Two slitting rolls form a cassette that slides into a noodle machine from the front. This part carries their left ends and guides the cassette in the frame.

Datum: midway between the roll axes, seen from the side.

- Rolls: axes 11.25 mm in front and behind, in bushes 18 mm across and 10 mm long.
- Frame slot: floor 45.5 mm below, end 30 mm behind, with 7 mm corner radii. Its roof is 13.3 mm above over the last 18 mm and 22 mm above further forward.
- Two M8 rods fasten here, 34 mm below and 16.5 mm in front and behind. Their ends must not stand out on the outside. The rolls' gears run there, 0.5 mm from the block, and reach 13 mm below the datum.
- A latch plate hangs 42.4 mm in front, covering heights from 4.3 mm above the datum upward. The block must bear on it with little play.
- In a jam the latch takes about 150 N.
- Oily, floury surroundings. 20,000 a year.

The outline is irregular but, apart from a nose, constant through the thickness, which suits sintered steel: pressed, reamed for the bushes and tapped for the rods.

The block is 10 mm thick, the bushes' length. It stands on the slot's floor, 58.5 mm high, with 0.3 mm under the roof. Its rear corners have 8 mm radii, so they clear the slot's 7 mm corners and the flat end makes contact. The bush holes leave 4.5 mm between them.

The rods screw into M8 threads through the block, so no nuts stand out on the outside. The gears would clear nuts there, which would begin about 26 mm below the datum. The front edge swells forward at the front rod to keep 4.9 mm of wall at the thinnest, where a straight edge would leave 3 mm.

A nose reaches forward to 0.2 mm behind the latch. It is 6 mm thick, level with the outer face, which makes it a single step for the press. Its tip stands from 4 to 11 mm above the datum, and it deepens toward the block. The latch's 150 N only compresses it, at about 4 MPa.

CAD program (FreeCAD, mm):

```python
"""Left end block."""

import math

import FreeCAD as App
import Part
from FreeCAD import Vector


def polar(length, angle):
    a = math.radians(angle)
    return Vector(length * math.cos(a), length * math.sin(a), 0)


SIDES = -1, 1
LARGE_GEAR = 2.5, 50, 0, 1, 0.15
CUTTER_GEAR = 2.5, 18, 0, 1, 0.2
TIMING_GEAR = 2, 11, 0.125, 0.9, 0.1  # stub teeth that bear a jam


def centres(a, b):
    return a[0] * ((a[1] + b[1]) / 2 + a[2] + b[2])


FRONT = Vector(-4, 244, 0)
REAR = FRONT + Vector(55, -28, 0)
CUTTER_WAY = 248
CUTTER_SPAN = centres(TIMING_GEAR, TIMING_GEAR)
CUTTER = REAR + polar(centres(LARGE_GEAR, CUTTER_GEAR), CUTTER_WAY)
NIP = CUTTER + Vector(CUTTER_SPAN / 2, 0, 0)
CUTTER_BUSH_D = 18
END_T = 10
END_BACK = 30
END_BELOW = 45.5
END_ABOVE = 13
END_FRONT = [(-23.5, END_ABOVE, 12), (-23.5, -28, 3), (-26.5, -34.5, 2), (-25.5, -END_BELOW, 1)]
NOSE_T, NOSE_TIP, NOSE_ROOT = 6, (4, 11), (-15, -10)  # on the left block, behind the latch
CASSETTE_RODS = [(side * 16.5, -34) for side in SIDES]
LIP = Vector(-12, 159.5, 0)
SLOT_R = 7
ROD_D = 8
LATCH_PLAY = 0.2


def rounded(corners, thickness):
    """A plate through corners (x, y, radius)."""
    points = [Vector(x, y, 0) for x, y, _ in corners]
    plate = Part.Face(Part.makePolygon(points + points[:1])).extrude(Vector(0, 0, thickness))
    for x, y, radius in corners:
        if radius:
            edges = [e for e in plate.Edges if all(math.hypot(v.X - x, v.Y - y) < 1e-5 for v in e.Vertexes)]
            plate = plate.makeFillet(radius, edges)
    return plate


tip = LIP.x + LATCH_PLAY - NIP.x
block = rounded([(END_BACK, -END_BELOW, SLOT_R + 1), (END_BACK, END_ABOVE, SLOT_R + 1), *END_FRONT], END_T)
nose = rounded([(*NOSE_ROOT, 0), (NOSE_ROOT[0], NOSE_TIP[1], 0), (tip, NOSE_TIP[1], 1), (tip, NOSE_TIP[0], 1)], NOSE_T)

holes = [Part.makeCylinder(CUTTER_BUSH_D / 2, END_T, Vector(side * CUTTER_SPAN / 2, 0, 0)) for side in SIDES]
holes += [Part.makeCylinder(ROD_D / 2, END_T, Vector(x, y, 0)) for x, y in CASSETTE_RODS]

result = block.fuse(nose).removeSplitter()
for hole in holes:
    result = result.cut(hole)
Part.show(result)
```
